We need the base of a small ducted quadcopter, 500 a year. Everything is fixed to it. Datum: centre of the rotor pattern, nose toward −y, mm.

- Rotor axes: ±36.6, ±28.6. Each takes a 4 g motor with M2 on a 9 circle or three M1.4 on 6.6.
- Round each axis stands a duct of 42 bore, which must stay open to the air. Its six fixing points lie at radius 23, every 60° from a line 23.5° off the x axis, pointing outward: M2 screws at 0°, ±60° and 180° from that line, plain 2 mm pegs at ±120°.
- M2 posts: x ±10 at y −47.5, −21.2 and 56.5.
- M2 bracket screws: ±4.2, 31 and ±10.6, 51.
- Controllers at the centre: M2 squares of 16, 20 and 25.5, the last turned 45°.

Three 0.8 mm leads run from each motor to the centre and must stay soldered when a duct comes off. A hard landing puts 4 N on each motor. Bare boards must not short on the plate.

The plate must carry four motors across open ducts and must not conduct. I choose 1.5 mm FR4 without copper, drilled and routed, which needs no tool at 500 a year.

Each motor pad hangs on a 3 mm arm that crosses the whole duct. Supported at the fixing points, 46 mm apart, it sees 4 × 46 / 4 = 46 N·mm, or 41 MPa against 345. An arm held at one end would see twice that.

The arm ends in a closed ring under the duct wall. The ring is 4 mm wide where it joins the body's nose or tail end and 2 mm at the far side, with lugs of 2.3 mm radius round the fixing holes. A 5 mm radius blends that wide root into the body.

At each arm's root, a loop with a 3.7 × 5.2 mm slot takes the leads down. They pass under the ring and come up through the side window, so the duct lifts off without touching them.

CAD program (build123d, mm):

```python
"""Bottom plate."""

import math
from build123d import *

WHEELBASE = 93
DIAGONAL_ANGLE = 38
ROTOR_X = WHEELBASE / 2 * math.cos(math.radians(DIAGONAL_ANGLE))
ROTOR_Y = WHEELBASE / 2 * math.sin(math.radians(DIAGONAL_ANGLE))
ARM_ANGLE = 23.5
PROPELLER_D = 40
TIP_CLEARANCE = 1
BORE_R = PROPELLER_D / 2 + TIP_CLEARANCE
M2_CLEAR = 2.1
M2_MEDIUM = 2.4  # ISO 273 medium hole; the brackets shift in it to meet the video unit that they hold
BOTTOM_T = 1.5
STANDOFF_X = 10
NOSE_Y, MID_Y, TAIL_Y = -47.5, -21.2, 56.5
ACCESSORY_D = 2
ACCESSORY_ROWS_Y = (-ROTOR_Y, 23.3)
ACCESSORY_INNER_X = 6
BOTTOM_CORNER_R = 0.85
BODY_OUTLINE = [(0, -46.6), (4.2, -46.6), (10, -51.6), (23, -46.5), (23, 46.6), (13.6, 57.2), (11.2, 59), (8, 59), (4.3, 55.2), (0, 55.2)]
RING_R, RING_OFFSET, RING_ROOT_ANGLE = 24, 1, 135  # the ring's outside is set toward the body's end: 4 wide at that root, 2 at its far side
RING_ROOT_R = 5  # blends the ring into the body
RING_LUG_R = 2.3  # round the ducts' screws and pegs
TIE_X, TIE_W = 54.7, 2.6  # a tie joins the two rings of each side
ARM_W = 3
LOOP_START, LOOP_W, LOOP_CHAMFER = 14.6, 8, 1  # from the rotor axis
LOOP_SLOT_START, LOOP_SLOT_LENGTH, LOOP_SLOT_W = 16.5, 3.7, 5.2
PAD_OUTLINE = [(-5, 3.6), (-6.2, 2.5), (-6.2, 0.7), (-3.9, -1.7), (-3.9, -5.1), (-2.6, -6.4), (-0.7, -6.4), (1.5, -3.8), (5, -3.8), (6.3, -2.6), (6.3, 3.6)]
SHAFT_RELIEF_D = 3.6
MOTOR_PCD, MOTOR_HOLE_ANGLES = 9, (-45, -135, 135)  # 11xx motor face: M2 on a 9 mm circle; angles from the arm
SMALL_MOTOR_PCD, SMALL_MOTOR_HOLE_D = 6.6, 1.6  # 08xx and 1102 motor face: three M1.4 on a 6.6 mm circle
BOARD_SQUARES = (16, 20)  # flight controller and analog transmitter, M2
WHOOP_SQUARE = 25.5  # whoop controller, M2, turned 45 degrees
BOARD_BOSS_R = 2.2
KEYHOLE_Y = 16.5  # the rear hole of the whoop square opens into the window before it
NOSE_WINDOW = [(0, -41.5), (2.6, -41.5), (7.2, -38.2), (7.2, -32.6), (3.2, -32.6), (0, -34.7)]
BOARD_WINDOW = [(0, 8.8), (4.9, 8.8), (6.6, 16), (0, 16)]
SIDE_WINDOW = [(15.6, 2.4), (20.4, 2.4), (20.4, 10.4), (16.4, 15.4), (12.2, 13.9), (10, 10)]  # its rear half
TAIL_WINDOW = [(4.6, 37), (11.8, 37), (11.8, 44), (9.5, 46), (4.6, 44)]
GUARD_ANGLE = 60  # to each side of the arm
DUCT_SCREW_ANGLES = (0, GUARD_ANGLE, 180, -GUARD_ANGLE)  # three on the outward half, where the blows come, and one at the arm's root
DUCT_SCREW_R = 23
DUCT_PEG_ANGLES = (120, -120)  # two pegs centre and clock the duct on its ring
VIDEO_SQUARE = 20
VIDEO_Y = 41
FOOT_SCREW_X = 10.6
SILL_SCREW_X = 4.2  # the front bracket has no feet, so its screws stand closer in
STANDOFF_PLACES = [(side * STANDOFF_X, y) for y in (NOSE_Y, MID_Y, TAIL_Y) for side in (-1, 1)]
QUADRANTS = [(1, -1), (-1, -1), (-1, 1), (1, 1)]
FRONT_BRIDGE_Y, REAR_BRIDGE_Y = VIDEO_Y - VIDEO_SQUARE / 2, VIDEO_Y + VIDEO_SQUARE / 2
BRIDGE_SCREW_PLACES = [(side * x, y) for x, y in ((SILL_SCREW_X, FRONT_BRIDGE_Y), (FOOT_SCREW_X, REAR_BRIDGE_Y)) for side in (-1, 1)]


def polar(radius, angle):
    return Vector(radius * math.cos(math.radians(angle)), radius * math.sin(math.radians(angle)))


def both_sides(half):
    """The closed outline whose right half is given; points on the centre line that are no corners drop out."""
    points = half + [(-x, y) for x, y in reversed(half) if x]
    return [p for k, p in enumerate(points) if p[0] or p[1] != points[k - 1][1]]


def anticlockwise(points):
    area = sum(a[0] * b[1] - b[0] * a[1] for a, b in zip(points, points[1:] + points[:1]))
    return points if area > 0 else points[::-1]


def outline(points, mode=Mode.ADD):
    return Polygon(*anticlockwise(points), align=None, mode=mode)


def mirrored(points, sx=-1, sy=1):
    return [(sx * x, sy * y) for x, y in points]


def on_rotors(radius, angles):
    """Places round all four rotor axes, at angles from the arm, mirrored from quadrant to quadrant."""
    spots = [Vector(ROTOR_X, ROTOR_Y) + polar(radius, ARM_ANGLE + angle) for angle in angles]
    return [(sx * p.X, sy * p.Y) for sx, sy in QUADRANTS for p in spots]


def round_duct(radius, angles):
    return Locations(*(Location(polar(radius, angle), angle) for angle in angles))


DUCT_BAND_ANGLES = DUCT_SCREW_ANGLES + DUCT_PEG_ANGLES


def bottom_plate_holes():
    """Round holes by diameter."""
    boards = [(sx * side / 2, sy * side / 2) for side in BOARD_SQUARES for sx, sy in QUADRANTS]
    whoop = [tuple(polar(WHOOP_SQUARE / math.sqrt(2), angle))[:2] for angle in range(0, 360, 90)]
    return {
        SMALL_MOTOR_HOLE_D: on_rotors(SMALL_MOTOR_PCD / 2, (0, 120, 240)) + [(0, KEYHOLE_Y)],
        ACCESSORY_D: [(x, y) for y in ACCESSORY_ROWS_Y for x in (0, ACCESSORY_INNER_X, -ACCESSORY_INNER_X)],
        M2_CLEAR: STANDOFF_PLACES + boards + whoop + on_rotors(DUCT_SCREW_R, DUCT_BAND_ANGLES) + on_rotors(MOTOR_PCD / 2, MOTOR_HOLE_ANGLES),
        M2_MEDIUM: BRIDGE_SCREW_PLACES,
        SHAFT_RELIEF_D: on_rotors(0, (0,)),
    }


def rotor_ring_profile():
    """Ring, arm, wire loop and motor pad of the rear left rotor, about its axis."""
    with BuildSketch() as profile:
        with Locations(polar(RING_OFFSET, RING_ROOT_ANGLE)):
            Circle(RING_R)
        with round_duct(DUCT_SCREW_R, [ARM_ANGLE + angle for angle in DUCT_BAND_ANGLES]):
            Circle(RING_LUG_R)
        Circle(BORE_R, mode=Mode.SUBTRACT)
        outline(PAD_OUTLINE)
        with Locations(Rotation(0, 0, ARM_ANGLE + 180)):
            Rectangle(2 * DUCT_SCREW_R, ARM_W)
            loop = [(LOOP_START, LOOP_W / 2 - LOOP_CHAMFER), (LOOP_START + LOOP_CHAMFER, LOOP_W / 2), (DUCT_SCREW_R, LOOP_W / 2)]
            outline(loop + mirrored(loop[::-1], 1, -1))
            with Locations((LOOP_SLOT_START + LOOP_SLOT_LENGTH / 2, 0)):
                Rectangle(LOOP_SLOT_LENGTH, LOOP_SLOT_W, mode=Mode.SUBTRACT)
    return profile.sketch


def bottom_plate_profile():
    """The body, four rings under the ducts, and a tie between the rings of each side."""
    root = Vector(ROTOR_X, ROTOR_Y) + polar(RING_R + RING_OFFSET, RING_ROOT_ANGLE)
    side_window = SIDE_WINDOW + mirrored(SIDE_WINDOW[::-1], 1, -1)
    with BuildSketch() as rings:
        add(rotor_ring_profile().moved(Location((ROTOR_X, ROTOR_Y))))
        mirror(about=Plane.XZ)
        mirror(about=Plane.YZ)
    with BuildSketch() as profile:
        outline(both_sides(BODY_OUTLINE))
        with GridLocations(2 * TIE_X, 0, 2, 1):
            Rectangle(TIE_W, 2 * (ROTOR_Y - math.sqrt(DUCT_SCREW_R ** 2 - (TIE_X + TIE_W / 2 - ROTOR_X) ** 2)))
        with GridLocations(2 * ROTOR_X, 2 * ROTOR_Y, 2, 2):
            Circle(DUCT_SCREW_R, mode=Mode.SUBTRACT)
        add(rings.sketch)
        for points in (both_sides(NOSE_WINDOW), both_sides(BOARD_WINDOW), mirrored(both_sides(BOARD_WINDOW), 1, -1),
                       side_window, mirrored(side_window), TAIL_WINDOW, mirrored(TAIL_WINDOW)):
            outline(points, Mode.SUBTRACT)
        with GridLocations(max(BOARD_SQUARES), max(BOARD_SQUARES), 2, 2):
            Circle(BOARD_BOSS_R)
        roots = [profile.vertices().sort_by_distance((sx * root.X, sy * root.Y))[0] for sx, sy in QUADRANTS]
        corners = [corner for corner in profile.vertices() if corner not in roots]
        fillet(corners, BOTTOM_CORNER_R)
        fillet([profile.vertices().sort_by_distance(corner)[0] for corner in roots], RING_ROOT_R)
    return profile.sketch


with BuildPart() as plate:
    extrude(bottom_plate_profile(), BOTTOM_T)
    for diameter, places in bottom_plate_holes().items():
        with Locations(*places):
            Hole(diameter / 2)

result = plate.part
```
